A brushless motor on a survey rover sits about a metre from two very sensitive magnetometers. Reduce the stray field that leaves its sides.

The motor can is Ø36 and 50 mm long. Its front face, our datum, bolts against a gear plate; its rear face carries three power tabs and a sensor socket that must stay free. The nearest metal is the axle housing, 5 mm from the can's surface. The shield must go on from the rear before the motor is mounted, and come off again without harming the motor. It stays still, carries no load beyond vibration, and must not rattle. The motor gets warm. Only this one motor per rover needs it: ten a year.

A field like this can't be blocked, only led round through something it prefers, so the shield is a sleeve of magnetically soft steel close to the can. M270-35A electrical steel is sold 0.35 mm thick, which a hand roller bends easily and which uses little of the 5 mm of room.

The strip is laser-cut and rolled to 36.1 mm inside, so it slides over the Ø36 can with 0.05 mm all round. It covers 49 of the 50 mm: it starts 1 mm behind the mounting face, so it can't hold the motor off its seat, and ends level with the rear, leaving tabs and socket free.

The ends stop 6° apart, a gap of about 2 mm, so an ordinary cutting tolerance never makes them overlap. Adhesive tape holds the sleeve and stops rattling. Both ends are open, so the effect has to be measured at the sensors.

The part in build123d (millimetres):

```python
"""Motor shield."""

from build123d import *

MOTOR_D = 36
MOTOR_L = 50
FOIL_T, FOIL_PLAY, FOIL_BACK, FOIL_GAP = 0.35, 0.05, 1, 6  # the gap between its taped ends is in degrees


def outline(points, radius=0, plane=Plane.XY):
    """A sketch through points; a point's third number is its own corner radius."""
    with BuildSketch(plane) as sketch:
        Polygon(*[p[:2] for p in points], align=None)
        for p in points:
            if r := p[2] if len(p) > 2 else radius:
                fillet(sketch.vertices().sort_by_distance((*p[:2], 0))[0], r)
    face = sketch.sketch.face()
    return face if face.normal_at().dot(plane.z_dir) > 0 else -face


def half_section(*points):
    """(radius, height) points, to be revolved about z."""
    return outline(points, plane=Plane.XZ)


inner = MOTOR_D / 2 + FOIL_PLAY
with BuildPart() as foil:
    revolve(half_section((inner, -MOTOR_L), (inner + FOIL_T, -MOTOR_L), (inner + FOIL_T, -FOIL_BACK), (inner, -FOIL_BACK)), Axis.Z, 360 - FOIL_GAP)

result = foil.part
```
